The upright tube that holds a drawing toy's marker, and on which its second arm turns. Heights are from the paper.

- Marker: barrel 10 to 11 mm, nose 7.8 mm, shoulder at 19 mm, top at 92 mm.
- First arm's hub, 22 mm outside: bore 19.7 mm from 42 to a shoulder at 44.5; roof from 60 to 62.2 with a 15.15 mm hole. The middle line of the second arm's 6 mm neck swings from 38° to 170°, the first arm lying at 180°. The skirt is open over all that the neck's full width sweeps, and at its foot 0.2 mm more at each side.
- Second arm's ring: 15.56 mm bore, from 44.7 to 50.3. A spring presses it down with 1 N. It must stay flat, though the paper's drag tips it with about 3 N mm.
- Cap: 15 mm thread, 1.5 mm pitch, 7.5 mm long, starting above the roof.

The sleeve goes in from below and must stay put for good. A child changes markers from above. Yearly need: 50,000.

Everything here lies on one axis, so a single ABS moulding does it, with a core pin for the bore and two slides for the thread.

The marker drops in from above and its shoulder lands on a 1.5 mm lip at 19 mm. The bore is 11.3 mm there and widens upward for draft. The lip's 8.1 mm hole guides the nose.

A 19.6 mm flange stops on the hub's shoulder at 44.5 mm. A tongue on it fills the foot of the skirt's opening, so the sleeve cannot turn. Cement goes only at the hub's roof, about 10 mm from the moving ring.

On the flange a 16.8 mm land carries the ring. The 1 N spring holds it flat with 1 × 8.4 = 8.4 N mm, nearly three times the paper's drag. The stem above tapers to 15 mm and leaves the ring 0.2 mm of play. The thread is only 0.35 mm deep, which keeps 1 mm of wall outside the bore.

CAD program (CadQuery, mm):

```python
"""Pen sleeve."""

import math
import cadquery as cq

DRAFT = 0.7
ARM_Z = 53.4
ARM_T = 5.8
FOREARM_T = 5.6
LINK_GAP = 0.2
HUB_D, HUB_Z = 22, 42
SLEEVE_D, SLEEVE_END_D, SLEEVE_Z = 14.2, 13.6, 17.5
NECK_W = 6
FLANGE_D = 19.6
THRUST_D = 16.8
PEN_ANGLES = (10, 142)  # between the forearms
STEM_D = 15
THREAD_L = 7.5
THREAD_PITCH = 1.5
THREAD_DEPTH = 0.35
THREAD_CREST = 0.3
PEN_BORE, PEN_LIP = 11.3, 1.5  # for markers of 10 to 11 mm
MARKER_NOSE_D = 7.8


def polar(radius, angle, about=(0, 0)):
    return about[0] + radius * math.cos(math.radians(angle)), about[1] + radius * math.sin(math.radians(angle))


def lean(height, angle=DRAFT):
    return abs(height) * math.tan(math.radians(angle))


def stem_r(z):
    """The radius of the pen sleeve's drafted stem at a height."""
    return STEM_D / 2 + lean(HUB_TOP - z)


LEFT_FOREARM_Z = ARM_Z + ARM_T / 2 + LINK_GAP + FOREARM_T / 2
RIGHT_FOREARM_Z = ARM_Z - ARM_T / 2 - LINK_GAP - FOREARM_T / 2
HUB_TOP = LEFT_FOREARM_Z + FOREARM_T / 2 + 0.1
RING_FOOT = RIGHT_FOREARM_Z - FOREARM_T / 2
FLANGE_TOP = RING_FOOT - LINK_GAP


def turned(outline):
    """Revolves an outline of corners (radius, height)."""
    return cq.Workplane("XZ").polyline(outline).close().revolve(360, (0, 0, 0), (0, 1, 0))


def hub_window():
    """What the right forearm's neck sweeps, about the pen, with the left forearm toward -x."""
    first, last = 180 - PEN_ANGLES[1], 180 - PEN_ANGLES[0]
    middle = (first + last) / 2
    apex = polar(-(NECK_W / 2) / math.sin(math.radians(last - middle)), middle)
    return [apex, polar(30, first, apex), polar(40, middle, apex), polar(30, last, apex)]


def thread(crest_r, side, z, turns):
    """A right-hand ridge with 45 degree flanks, outside (side 1) or inside (-1), that starts at height z."""
    deep, half = THREAD_DEPTH + 0.15, THREAD_CREST / 2
    root_r = crest_r - side * deep
    path = cq.Wire.makeHelix(THREAD_PITCH, THREAD_PITCH * turns, crest_r, center=cq.Vector(0, 0, z))
    return (
        cq.Workplane("XZ")
        .polyline([(crest_r, z - half), (crest_r, z + half), (root_r, z + half + deep), (root_r, z - half - deep)])
        .close()
        .sweep(path, isFrenet=True)
        .rotate((0, 0, 0), (0, 0, 1), 45)
    )


top, lip, core = HUB_TOP + THREAD_L, SLEEVE_Z + PEN_LIP, STEM_D / 2 - THREAD_DEPTH

# the flange's tongue fills the foot of the hub's window and keys it
flange_plane = cq.Workplane("XY", origin=(0, 0, HUB_Z))
flange_t = FLANGE_TOP - HUB_Z
tongue = (
    flange_plane.polyline(hub_window()).close().extrude(flange_t)
    .intersect(flange_plane.circle(HUB_D / 2 - 0.2).extrude(flange_t))
)
flange = flange_plane.circle(FLANGE_D / 2).extrude(flange_t).union(tongue)

body = turned([
    (0, SLEEVE_Z), (SLEEVE_END_D / 2, SLEEVE_Z), (SLEEVE_D / 2, HUB_Z), (THRUST_D / 2, HUB_Z),
    (THRUST_D / 2, RING_FOOT), (stem_r(RING_FOOT), RING_FOOT), (stem_r(HUB_TOP), HUB_TOP),
    (core, HUB_TOP), (core, top - 0.2), (core - 0.2, top), (0, top),
]).faces("<Z").edges().fillet(1)

nose_r = (MARKER_NOSE_D + 0.3) / 2
bore = turned([
    (0, SLEEVE_Z), (nose_r, SLEEVE_Z), (nose_r, lip), (PEN_BORE / 2, lip),
    (PEN_BORE / 2 + lean(top - lip, 0.55), top), (0, top),
])

result = (
    body.union(flange)
    .union(thread(STEM_D / 2, 1, HUB_TOP + THREAD_PITCH, 3.25))
    .cut(bore)
)
```
